- Drives the forearm's roll axis of a robot: it sits on a servo motor's shaft and turns a spur wheel.
- Datum: the motor's mounting face.
- Motor shaft: 24 mm, from a shoulder at 5 mm to its end at 45 mm, with an 8 × 7 mm key sunk 4 mm and an M8 thread in its end. The washer there is 28 mm across.
- Wheel: module 2, 70 teeth, axis 100 mm away, teeth from 76 to 94 mm.
- A second wheel on the same axis, 120 mm across, turns between 54 and 70 mm; a wall stands at 100 mm.
- Torque 15.9 N m, peaks of 29 N m, both ways; about 2,300 rpm.
- Grease lubrication, sealed room.
- 800 a year.

Centre distance and module fix the count: 2 × 100 / 2 − 70 = 30 teeth. They run from 75 to 95 mm, 1 mm past the wheel on each side, so small errors in depth don't shorten the contact.

The teeth sit far beyond the shaft's end, so a 44 mm hub carries them out. It passes the second wheel with 100 − 60 − 22 = 18 mm to spare. The 24 mm bore stops at 46 mm and opens to 32 mm. That lets the washer and screw in from the front, and gives the keyway broach a free run-out.

At peak, a tooth carries 29 N m / 0.03 m = 970 N, about 75 MPa in bending over the wheel's 18 mm. Wear matters more than strength, so I hob the teeth in 16MnCr5, case-harden them and grind the bore afterwards. The flanks stay as hobbed, and their noise has to be checked on the running robot.

The part in CadQuery (millimetres):

```python
"""J4 pinion."""

import math
import cadquery as cq

LEAD_IN = 0.5
BACKLASH = 0.12
SHAFT_SHOULDER = 5

module, teeth, start, end = 2, 30, 75, 95
hub_d, tip_d = 44, 2 * teeth + 4
shaft_d, shaft_end, bore_d = 24, 46, 32
key_width, key_height, key_depth = 8, 7, 4


def polar(radius, angle):
    return radius * math.cos(math.radians(angle)), radius * math.sin(math.radians(angle))


def flank(module, teeth):
    """Root, then three points of an involute flank of 20 degrees: radius, and half the tooth's angle there."""
    pitch, pressure = module * teeth / 2, math.radians(20)
    base, root, tip = pitch * math.cos(pressure), pitch - 1.25 * module, pitch + module
    foot = max(base, root)

    def half(r):
        roll = math.acos(min(base / r, 1))
        return math.degrees((math.pi * module / 2 - BACKLASH) / (2 * pitch) + math.tan(pressure) - pressure - math.tan(roll) + roll)

    return [(r, half(r)) for r in (root, foot, (foot + tip) / 2 - 0.1 * module, tip + 0.02)]


def toothed(sketch, points, teeth):
    """The outline of all teeth, the first of them on +x."""
    def at(n, k, side):
        return polar(points[n][0], 360 * k / teeth + side * points[n][1])

    sketch = sketch.moveTo(*at(0, -1, 1))
    for k in range(teeth):
        sketch = (
            sketch.lineTo(*at(0, k, -1))
            .lineTo(*at(1, k, -1))
            .threePointArc(at(2, k, -1), at(3, k, -1))
            .lineTo(*at(3, k, 1))
            .threePointArc(at(2, k, 1), at(1, k, 1))
            .lineTo(*at(0, k, 1))
        )
    return sketch.close()


# The turned blank, with a lead-in on each edge that stands out
hub_r, tip_r, shaft_r, bore_r = hub_d / 2, tip_d / 2, shaft_d / 2, bore_d / 2
blank = (
    cq.Workplane("XZ")
    .polyline([
        (hub_r - LEAD_IN, SHAFT_SHOULDER),
        (hub_r, SHAFT_SHOULDER + LEAD_IN),
        (hub_r, start),
        (tip_r - LEAD_IN, start),
        (tip_r, start + LEAD_IN),
        (tip_r, end - LEAD_IN),
        (tip_r - LEAD_IN, end),
        (bore_r + LEAD_IN, end),
        (bore_r, end - LEAD_IN),
        (bore_r, shaft_end),
        (shaft_r + LEAD_IN, shaft_end),
        (shaft_r, shaft_end - LEAD_IN),
        (shaft_r, SHAFT_SHOULDER + LEAD_IN),
        (shaft_r + LEAD_IN, SHAFT_SHOULDER),
    ])
    .close()
    .revolve(360, (0, 0, 0), (0, 1, 0))
)

# The gaps between the teeth
rim = cq.Workplane("XY", origin=(0, 0, start)).circle(module * (teeth / 2 + 3))
gaps = toothed(rim, flank(module, teeth), teeth).extrude(end - start)

keyway_top = shaft_r - key_depth + key_height + 0.3
keyway = cq.Workplane("XY", origin=(0, 0, SHAFT_SHOULDER)).box(
    keyway_top, key_width, shaft_end - SHAFT_SHOULDER, centered=(False, True, False)
)

result = blank.cut(gaps).cut(keyway)
```
